In a belt-hook press the upper jaw hinges on two pins that must be free to rise, so that the jaw lies flat on belts of any thickness. One plate at each end of the lower jaw guides them.

Positions are from the lower jaw's front edge (back) and its working face (up).
- Hinge pin: 6 mm, 47 mm back, rising from 2.5 to 10.5 mm.
- Hook pin: 2.7 mm, 37.5 mm back, free to rise from 1.6 to 5 mm. It slides through endways.
- Fixing: M6 threads in the jaw's end, 8 and 28 mm back, 7.5 mm below the face.
- The upper jaw's bar comes down across the plate, almost to the working face, anywhere up to 33 mm back.
- Between the lower jaw's end and the upper jaw's cheek there is 5.3 mm. Ahead of 40 mm back the cheek stays above the working face, clear of the fixing screws' heads.
- The base's seat lies 14 mm below the face.
- Worst load: 3.2 kN down from the hinge pin.
- 4,000 a year, two per machine.

The pin slides under load, so the slot needs a hard wall: 42CrMo4, hardened. The outline is laser-cut. Both slots are then milled, because their width sets the play.

At 5 mm thick the plate leaves 0.3 mm to the cheek. The hinge pin's full-diameter length in the slot is about 4.2 mm, so 3.2 kN bears with 127 MPa. The hinge slot is 6.2 mm wide, which gives 0.2 mm of play, and at least 3 mm of steel surrounds it. The hook pin's slot is 3 mm wide.

The front part stops 1 mm below the working face, so the upper jaw's bar can close over it. Only behind 34 mm does the plate rise to enclose the slots. Its foot ends 0.3 mm above the base's seat. The plate has no countersinks or bends, so one piece fits both ends.

The model, in FreeCAD:

```python
"""Guide plate. x runs back and y up; the lower jaw's front edge is at x = 47 and its working face at y = 56."""

import math
import FreeCAD as App
import Part
from FreeCAD import Vector

SEAT = 42
JAW_FRONT = 47
COMB_FRONT = 81
JAW_BACK = 100
JAW_T = 14
ANVIL, GAP, FLOAT = SEAT + JAW_T, 2.5, 8  # the hinge floats, so that the jaws are parallel from GAP to GAP + FLOAT
HINGE = Vector(94, ANVIL + GAP, 0)
HINGE_D = 6
HINGE_R = 6.5
GUIDE_T, GUIDE_PLAY, GUIDE_SCREWS = 5, 0.2, ((55, 48.5), (75, 48.5))  # the plates in whose slots it floats
LACER = Vector(84.5, ANVIL + 1.6, 0)
LACER_RISE = 3.4
PASSAGE_W = 3


def band(*circles):
    """The outline drawn anticlockwise round circles (x, y, radius); a negative radius is a hollow."""
    runs = []
    for (ax, ay, ra), (bx, by, rb) in zip(circles, circles[1:] + circles[:1]):
        a, b = Vector(ax, ay, 0), Vector(bx, by, 0)
        step = b - a
        angle = math.atan2(step.y, step.x) - math.acos((ra - rb) / step.Length)
        out = Vector(math.cos(angle), math.sin(angle), 0)
        runs.append((a, ra, out, a + out * ra, b + out * rb))
    edges = []
    for (_, _, before, _, end), (centre, r, after, start, stop) in zip(runs[-1:] + runs[:-1], runs):
        middle = centre + (before + after).normalize() * r
        edges.append(Part.Arc(end, middle, start).toShape())
        edges.append(Part.LineSegment(start, stop).toShape())
    return Part.Wire(edges)


def slot(at, rise, width):
    """The outline of an upright slot, from its lowest centre."""
    r = width / 2
    side, end, top = Vector(r, 0, 0), Vector(0, r, 0), at + Vector(0, rise, 0)
    return Part.Wire([
        Part.LineSegment(at + side, top + side).toShape(),
        Part.Arc(top + side, top + end, top - side).toShape(),
        Part.LineSegment(top - side, at - side).toShape(),
        Part.Arc(at - side, at - end, at + side).toShape(),
    ])


GUIDE_SLOTS = (HINGE, FLOAT, HINGE_D + GUIDE_PLAY), (LACER, LACER_RISE, PASSAGE_W)  # lowest centre, rise and width


def guide_blank():
    front, foot, top = JAW_FRONT + 2, SEAT + 2.3, ANVIL - 3
    outline = band((front, foot, 2), (JAW_BACK - 2.5, foot, 2), (HINGE.x, HINGE.y + FLOAT, HINGE_R),
                   (LACER.x, LACER.y + LACER_RISE, LACER.x - COMB_FRONT),
                   (COMB_FRONT - 2, top + 4, -2), (front, top, 2))
    blank = Part.Face(outline).extrude(Vector(0, 0, GUIDE_T))
    return blank.cut([Part.makeCylinder(3.3, GUIDE_T, Vector(x, y, 0)) for x, y in GUIDE_SCREWS])


plate = guide_blank()
for at, rise, width in GUIDE_SLOTS:
    plate = plate.cut(Part.Face(slot(at, rise, width)).extrude(Vector(0, 0, GUIDE_T)))

result = plate
Part.show(result)
```
